- Joins the lower frame of a tower robot to its column. Datum: the robot's axis on the plate's underside; y points back.
- Below: four 20 × 20 profiles on radius 151, at 45 degrees to the axes, cores tapped M6.
- Above: four such uprights on radius 116 at the same angles. Each carries a lamp and must not twist; two 2 mm pins in its foot stand at ±(7.5, 7.5) from its core, measured square to its faces.
- Two shell flanges, 7.3 thick together, lie on the rim, with six M4 × 12 screws from above on radius 157. The shell leaves a radius of 165.
- Passing through: necks of 38 at (0, 98) and 20 at (26, 0), a suction tube at (−30, −80), a level switch with a 30 flange at (−72, 42), and six cables side by side near (51, 133).
- M4 fixings for pump, atomiser driver, camera bracket and mist bowl.
- Load: 40 N sideways, 720 above the plate.
- 1,000 a year; damp air.

All the neighbours meet a flat face, so this is a flat laser-cut disc with no bends, radius 163. The thickness follows from the step between posts and uprights. The push gives 29 N m; on the diagonal one upright takes 29 / 0.232 = 125 N, 35 mm inside its post. A strip only 20 wide and 4 thick then sees about 82 MPa, well under the 235 MPa yield of S235.

Four millimetres also hold almost six turns of an M4 thread, so the shells, pump, driver, bracket and bowl screw straight into tapped holes, with no loose nuts under the plate. The profiles take M6 screws through 6.6 mm holes. Eight 2.1 mm holes for the uprights' pins are drilled in a jig, because they aim the lamps.

The openings are 42 and 28 for the necks, 28 for the tube, 40 for the switch and a 44 × 10 slot for the cables. Zinc plating covers the threads too.

CAD program (CadQuery, mm):

```python
"""Waist plate."""

import math
import cadquery as cq

WAIST_SCREW_R, WAIST_SCREWS = 157, 6
LAMP_ANGLES = (45, 135, 225, 315)
FILLER_D = 38
PLATE_T = 4
WAIST_PLATE_R = 163
TANK_POST_R = 151
UPRIGHT_R = 116
DOWEL_XY = 7.5
DOWEL_HOLE = 2.1
TRUNK_ANGLE = 159
TRUNK_R = 142
WAIST_SLOT = (44, 10)
LUG = 6
BRACKET_SCREW = (50, -126)
UNITS = {"Atomiser driver": (96, 32, 44)}
TANK_NECK_Y = 98
FLOAT_D = 30
DIP_AT = (-30, -80)
FLOAT_AT = (-72, 42)
BOWL_X = 26
BOWL_SCREW_R = 79
PUMP_AT = (5, -118)
PUMP_SCREW_X = 44
CLEAR = {3: 3.4, 4: 4.5, 5: 5.5, 6: 6.6}  # clearance holes, ISO 273


def sin(degrees):
    return math.sin(math.radians(degrees))


def cos(degrees):
    return math.cos(math.radians(degrees))


def circle_of(radius, count, start=0, centre=(0, 0)):
    return [(centre[0] + radius * cos(start + k * 360 / count), centre[1] + radius * sin(start + k * 360 / count)) for k in range(count)]


def turned(x, y, angle):
    return (x * cos(angle) - y * sin(angle), x * sin(angle) + y * cos(angle))


WAIST_SPOTS = circle_of(WAIST_SCREW_R, WAIST_SCREWS)
TANK_POST_SPOTS = circle_of(TANK_POST_R, 4, 45)
UPRIGHT_SPOTS = circle_of(UPRIGHT_R, 4, 45)
BRACKET_SPOTS = [(side * BRACKET_SCREW[0], BRACKET_SCREW[1]) for side in (-1, 1)]
BOWL_SPOTS = circle_of(BOWL_SCREW_R, 4, centre=(BOWL_X, 0))
PUMP_SPOTS = [(PUMP_AT[0] + side * PUMP_SCREW_X, PUMP_AT[1] + 8) for side in (-1, 1)]
UNIT_PLACES = {"Atomiser driver": (-119, 0, 90)}  # x, y, angle


def lug_spots(name):
    """Where the two screws of a bought box bear."""
    reach = UNITS[name][0] / 2 + LUG
    x, y, angle = UNIT_PLACES[name]
    return [(x + side * reach * cos(angle), y + side * reach * sin(angle)) for side in (-1, 1)]


DOWEL_SPOTS = [turned(way * DOWEL_XY, way * DOWEL_XY - UPRIGHT_R, angle) for angle in LAMP_ANGLES for way in (-1, 1)]

drilled = True

slot = (
    cq.Workplane("XY")
    .center(0, -TRUNK_R)
    .slot2D(*WAIST_SLOT)
    .extrude(PLATE_T)
    .rotate((0, 0, 0), (0, 0, 1), TRUNK_ANGLE)
)

plate = (
    cq.Workplane("XY")
    .circle(WAIST_PLATE_R)
    .pushPoints([(0, TANK_NECK_Y)]).circle((FILLER_D + 4) / 2)
    .pushPoints([(BOWL_X, 0), DIP_AT]).circle(28 / 2)
    .pushPoints([FLOAT_AT]).circle((FLOAT_D + 10) / 2)
    .pushPoints(TANK_POST_SPOTS + UPRIGHT_SPOTS).circle(CLEAR[6] / 2)
    .pushPoints(WAIST_SPOTS + BRACKET_SPOTS + PUMP_SPOTS + lug_spots("Atomiser driver") + BOWL_SPOTS).circle(4 / 2)
    .extrude(PLATE_T)
    .cut(slot)
)
if drilled:
    plate = plate.faces(">Z").workplane(origin=(0, 0, PLATE_T)).pushPoints(DOWEL_SPOTS).hole(DOWEL_HOLE)

result = plate
```
